Half of a crop-spraying multicopter's rotors turn clockwise, seen from above. Each has two of these blades, which swing on the hub so that they fold for transport.

- Pivot: 26 mm from the rotor axis and parallel to it. A bronze bush, 12 mm outside and 6.5 mm long, turns on the hub's screw and must be fixed in the blade.
- The hub leaves 6.7 mm of height at the pivot. Its nearest posts stand 16.1 mm from the pivot's axis.
- The blade swings at least 90° each way.
- Tip within 320 mm of the rotor axis.
- Two blades lift 40.5 N at 3,650 rpm on 1.2 N m, and 104 N at 5,800 rpm on 3 N m.
- Rain, dust, farm chemicals, sun.
- Blades alike enough to pair by mass.
- 600 a year.

At 5,800 rpm a blade of about 50 g, centred 0.135 m from the shaft, pulls with 0.05 x 0.135 x 607² = 2.5 kN. That sets the root. The eye is 28 mm wide and 6.5 mm thick round the 12 mm bush, so 104 mm² carries the pull at about 24 MPa, with a higher peak at the bush's edge. Its 14 mm radius clears the posts by 2 mm.

A twisted blade, 600 times a year and always alike, suits injection moulding. Glass-filled nylon has the strength, and the bush is moulded in.

The blade reaches 289 mm from its pivot, 315 mm from the shaft. Its pitch falls from 19° near the root to 6.5° at the tip, since the outer part moves faster. The chord is widest at 60 mm, which is 57 mm in plan, and thickness tapers from 5.2 to 1.7 mm to keep mass inboard. Lift, root bending and moist strength are to be tested.

The model, in CadQuery:

```python
"""Blade CW."""

import math
import cadquery as cq

DRAFT = 1  # of the injection-moulded pieces
PROP_D = 630
PIVOT_R = 26
ROOT_R = 14
ROOT_T = 6.5
ROOT_L = 14
ROOT_BUSH = 12
ROOT_RUN = (32, 8, 0.8)  # where the root has run out inside the blade: x, half width, half thickness
BLADE_L = PROP_D / 2 - PIVOT_R
BLADE_ROWS = (  # from the pivot: leading edge, trailing edge, thickness, pitch angle
    (12, 10, -10, 4.4, 0), (24, 13, -16, 5.2, 7), (42, 17, -27, 4.9, 16), (66, 21, -36, 4.2, 19), (98, 21, -36, 3.9, 16.5),
    (134, 20, -32, 3.5, 13.5), (172, 18, -29, 3.1, 11), (212, 16, -25, 2.7, 9), (252, 14, -21, 2.2, 7.5), (294, 10, -15, 1.7, 6.5),
)
BLADE_EDGE, BLADE_TIP_R = 0.8, 22


def about_y(half):
    return [*half, *((-x, y) for x, y in half[::-1])]


def aerofoil(x, lead, trail, thick, angle):
    """One section of the blade: a round nose, a belly flatter than the back, and a land at the trailing edge."""
    slope, back = math.tan(math.radians(angle)), []
    for t, full in ((1, 0), (0.8, 0.42), (0.55, 0.82), (0.3, 1), (0.12, 0.86), (0.03, 0.5)):
        y = lead + (trail - lead) * t
        back.append((y, full * (thick - BLADE_EDGE), BLADE_EDGE / 2 * min(1, 0.4 + 5 * t)))
    upper = [cq.Vector(x, y, y * slope + 0.7 * h + land) for y, h, land in back]
    lower = [cq.Vector(x, y, y * slope - 0.3 * h - land) for y, h, land in back[::-1]]
    points = [*upper, cq.Vector(x, lead, lead * slope), *lower]
    steps = [-1, -0.82, -0.6, -0.37, -0.19, -0.075, 0]
    skin = cq.Edge.makeSpline(points, parameters=[*steps, *(-s for s in steps[-2::-1])])
    return cq.Wire.assembleEdges([skin, cq.Edge.makeLine(points[-1], points[0])])


def root_section(x, wide, high):
    """The root's section, drafted both ways from its middle plane."""
    edge = wide - high * math.tan(math.radians(DRAFT))
    points = about_y([(edge, -high), (wide, 0), (edge, high)])
    return cq.Wire.makePolygon([cq.Vector(x, y, z) for y, z in points], close=True)


def blade_body():
    """The anticlockwise blade without its hole; its pivot is the z axis."""
    blade = cq.Workplane(obj=cq.Solid.makeLoft([aerofoil(*row) for row in BLADE_ROWS]))
    tip = (BLADE_ROWS[-1][1] + BLADE_ROWS[-1][2]) / 2
    tip_y = math.sqrt(BLADE_TIP_R**2 - 4**2)
    tip_waste = (
        cq.Workplane("XY", origin=(BLADE_L - BLADE_TIP_R, tip, 0))
        .moveTo(4, tip_y)
        .threePointArc((BLADE_TIP_R, 0), (4, -tip_y))
        .lineTo(4, -30)
        .lineTo(40, -30)
        .lineTo(40, 30)
        .lineTo(4, 30)
        .close()
        .extrude(10, both=True)
    )
    root = (
        cq.Workplane("XY")
        .moveTo(0, ROOT_R)
        .threePointArc((-ROOT_R, 0), (0, -ROOT_R))
        .lineTo(ROOT_L, -ROOT_R)
        .lineTo(ROOT_L, ROOT_R)
        .close()
        .extrude(ROOT_T / 2, both=True, taper=DRAFT)
    )
    run_out = cq.Solid.makeLoft([root_section(ROOT_L - 1, ROOT_R, ROOT_T / 2), root_section(*ROOT_RUN)], True)
    return blade.cut(tip_waste).union(root).union(cq.Workplane(obj=run_out))


def make_blade_ccw():
    """At 5,800 rpm it pulls 2.5 kN: 24 MPa beside the bush, 63 MPa at its edge and 32 MPa under it."""
    return blade_body().cut(cq.Workplane("XY").circle(ROOT_BUSH / 2).extrude(ROOT_T, both=True))


result = make_blade_ccw().mirror("XZ")
```
